Beside a spray booth, a roll of used filter fleece hangs between two arms. This upright carries one arm, one end of a guide roller and one end of a drip tray. Heights are from the sill on which it is welded.

- Sill: steel tube, 100 mm wide.
- Arm: tube 100 wide x 80 high, 4 mm wall. It leaves horizontally toward the outside, with its top at 920 mm.
- Roll: 25 kg, shared by two uprights, 400 mm out from the upright's axis. Allow a further 1 kN there for someone leaning on it.
- Guide roller: its fixed spindle is drawn against the upright's side, on its axis, at 585 mm, by an M10 bolt right through.
- Drip tray: two M8 screws into the outer face, at 460 and 500 mm. The inside can't be reached.
- 48 a year.

The upright continues the arm's own section: S235 tube, 100 x 80 mm with 4 mm walls, sawn, drilled, welded and painted. The worst moment is about 1.12 kN x 400 mm = 450 N m, or some 14 MPa across the 80 mm depth.

Its top is mitred at 45 degrees, from 920 mm at the back to 840 mm on the arm's side. An arm with the same mitre then closes the corner without a cap.

At 585 mm a 22 mm hole goes through both side walls. It takes a welded sleeve, because an M10 bolt tightened across a hollow tube would pull its walls in.

The tray's two holes are 11 mm, for M8 rivet nuts. A thread cut in the 4 mm wall would have only three turns, and no nut can be held inside.

The model, in build123d:

```python
"""Tray post. The origin lies at its middle, 460 above the sill; the heights listed below are from the floor, 760 under the sill's top."""

from functools import cache
from build123d import *

BEAM_Z = 700
STAND_L = 100
STAND_W = 80
SILL_TOP = BEAM_Z + 60
ARM_TOP = 1680
ROLLER_Z = 1345
TRAY_BOLT_Z = (1220, 1260)
EXIT = (1, 0, 0)
NEAR = (0, -1, 0)
CUT = Mode.SUBTRACT
STEEL = "mild steel S235"
DARK = "#505254 paint"
pieces = {}


def listed(entry, name=None):
    """Enters a piece in the parts list, under the name of its function."""

    def enter(make):
        title = name or make.__name__.removeprefix("make_").replace("_", " ").capitalize()
        pieces[title] = entry if "bought" in entry else {"folder": make.__name__.removeprefix("make_"), **entry}
        make = cache(make)
        make.title = title
        return make

    return enter


def made(material, finish, **more):
    return listed({"material": material, "finish": finish, **more})


def aim(point, way, across=None):
    """A place whose Z points along way."""
    return Plane(point, x_dir=across, z_dir=way).location


def boss(d, start, way, length, mode=Mode.ADD):
    with Locations(aim(start, way)):
        Cylinder(d / 2, length, align=(Align.CENTER, Align.CENTER, Align.MIN), mode=mode)


def drill(d, start, way, depth=None):
    """A hole from start, or right through the piece."""
    if depth is None:
        start, depth = Vector(start) - Vector(way) * 500, 1000
    boss(d, start, way, depth, CUT)


def tube(dx, dy, dz, wall, axis=None, drilled=(), mitres=()):
    """Rectangular tube about its middle, along its longest size or the axis given (0, 1, 2). A mitre is (point, way to the offcut)."""
    size = (dx, dy, dz)
    k = size.index(max(size)) if axis is None else axis
    w, h = size[(k + 1) % 3], size[(k + 2) % 3]
    with BuildPart() as part:
        with BuildSketch((Plane.YZ, Plane.ZX, Plane.XY)[k]):
            RectangleRounded(w, h, 2 * wall)
            RectangleRounded(w - 2 * wall, h - 2 * wall, wall, mode=CUT)
        extrude(amount=size[k] / 2, both=True)
        for point, way in mitres:
            split(bisect_by=Plane(point, z_dir=way), keep=Keep.BOTTOM)
        for hole in drilled:
            drill(*hole)
    return part.part


RIVET_NUT_D = 11
POST_MID, POST_SLEEVE_D = (SILL_TOP + ARM_TOP) / 2, 22


def roll_post(taps=()):
    """Mitred to its arm, which leaves toward +Y."""
    mitre = (0, 0, ARM_TOP - STAND_W / 2 - POST_MID), (0, 1, 1)
    return tube(STAND_L, STAND_W, ARM_TOP - SILL_TOP, 4, drilled=[(POST_SLEEVE_D, (0, 0, ROLLER_Z - POST_MID), EXIT), *taps], mitres=[mitre])


@made(STEEL, DARK)
def make_tray_post():
    return roll_post([(RIVET_NUT_D, (0, STAND_W / 2, z - POST_MID), NEAR, 10) for z in TRAY_BOLT_Z])


result = make_tray_post()
```
